A servo motor of 3.8 mN m stall torque and 28,000 rpm needs the small gear that goes on its shaft. The shaft is 0.8 mm, ground to h6, plain, and ends 1.9 mm above the motor's face; a fixed boss covers the first 0.6 mm.

The gear drives a 44-tooth steel wheel with module 0.2, 20 degree flanks and a shift of -0.5. That wheel's axis is 5.3 mm away and it lies 1.0 to 1.7 mm above the motor's face, floating endwise by 0.15 mm. The reduction should be close to 4.9, and a fixed ceiling lies at 2.05 mm. Production is 100,000 a year.

Nine teeth give 44/9 = 4.89. So few would be undercut with standard proportions, so the profile is shifted by +0.5, which also matches the wheel's -0.5 at the 5.3 mm centre distance. The tips come to 2.35 mm.

The section is the same from end to end, so it can be parted from drawn pinion wire and no tooth is cut singly. Brass C360 drills and parts cleanly, and the tooth load is small: 3.8 mN m / 0.9 mm = 4.2 N.

The plain shaft leaves a press fit. The bore is reamed to 0.785 H6, which is 0.003 to 0.015 mm tight on the shaft, with 0.36 mm of brass under the tooth roots. A chamfer at the lower end starts it on the shaft. A length of 1.1 mm, set from 0.75 to 1.85 mm above the motor's face, covers the 0.7 mm wheel throughout its float and clears boss and ceiling.

CAD program (OpenSCAD, mm):

```openscad
// Motor pinion. Reamed to H6, under the size of the motor's h6 shaft. Its lower end is at z = 0, which sits 0.75 mm above the motor's face.

$fn = 96;
eps = 0.01;

// Involute spur teeth; topping is taken off the outside diameter, thinning off each tooth for the backlash.
gear_module = 0.2;
teeth = 9;
shift = 0.5;
topping = 0.05;
angle = 20;
thinning = 0.015;

pitch_d = gear_module * teeth;
tip_d = pitch_d + 2 * gear_module * (1 + shift) - topping;
root_d = pitch_d - 2 * gear_module * (1.25 - shift);
base_d = pitch_d * cos(angle);

ROOT_FILLET = 0.3;
PIN_CHAMFER = 0.15;
MOTOR_SHAFT_D = 0.8;
MOTOR_PINION_H = 1.1;
MOTOR_PINION_GRIP = 0.015;

flank_steps = 16;
arc_steps = 8;

function polar(r, angle) = [r * cos(angle), r * sin(angle)];

function turn(p, a) = [p.x * cos(a) - p.y * sin(a), p.x * sin(a) + p.y * cos(a)];

function reverse(points) = [for (i = [len(points) - 1 : -1 : 0]) points[i]];

// In degrees.
function involute(a) = tan(a) * 180 / PI - a;

// Half the angle that a tooth takes at diameter d.
function half_tooth(d) =
    let (thickness = gear_module * (PI / 2 + 2 * shift * tan(angle)) - thinning)
    thickness / pitch_d * 180 / PI + involute(angle) - involute(acos(min(base_d / d, 1)));

// The fillet meets the radial flank under the base circle.
r = ROOT_FILLET * gear_module;
centre_d = root_d + 2 * r;
foot_angle = half_tooth(base_d);
root_angle = foot_angle + asin(2 * r / centre_d);

// One side of a tooth, from its tip to its root.
function flank(side) = concat(
    [for (k = [flank_steps : -1 : 0])
        let (d = base_d + (tip_d - base_d) * pow(k / flank_steps, 2))
        polar(d / 2, side * half_tooth(d))],
    [for (k = [0 : arc_steps])
        let (a = foot_angle + 270 + (root_angle - foot_angle - 90) * k / arc_steps)
        polar(centre_d / 2, side * root_angle) + polar(r, side * a)]
);

// The outline of a gear with rounded roots and a tooth on +x.
module toothed() {
    step = 360 / teeth;
    tip_angle = half_tooth(tip_d);
    tooth = concat(
        reverse(flank(-1)),
        [for (k = [1 : arc_steps - 1])
            polar(tip_d / 2, tip_angle * (2 * k / arc_steps - 1))],
        flank(1),
        [for (k = [1 : arc_steps - 1])
            polar(root_d / 2, root_angle + (step - 2 * root_angle) * k / arc_steps)]
    );
    polygon([for (k = [0 : teeth - 1]) for (p = tooth) turn(p, k * step)]);
}

// A through hole with a lead-in at its lower end.
module bore(d, z0, z1) {
    rotate_extrude()
        polygon([
            [0, z0 - eps],
            [d / 2 + PIN_CHAMFER + eps, z0 - eps],
            [d / 2, z0 + PIN_CHAMFER],
            [d / 2, z1 + eps],
            [0, z1 + eps]
        ]);
}

difference() {
    linear_extrude(height = MOTOR_PINION_H) toothed();
    bore(MOTOR_SHAFT_D - MOTOR_PINION_GRIP, 0, MOTOR_PINION_H);
}
```
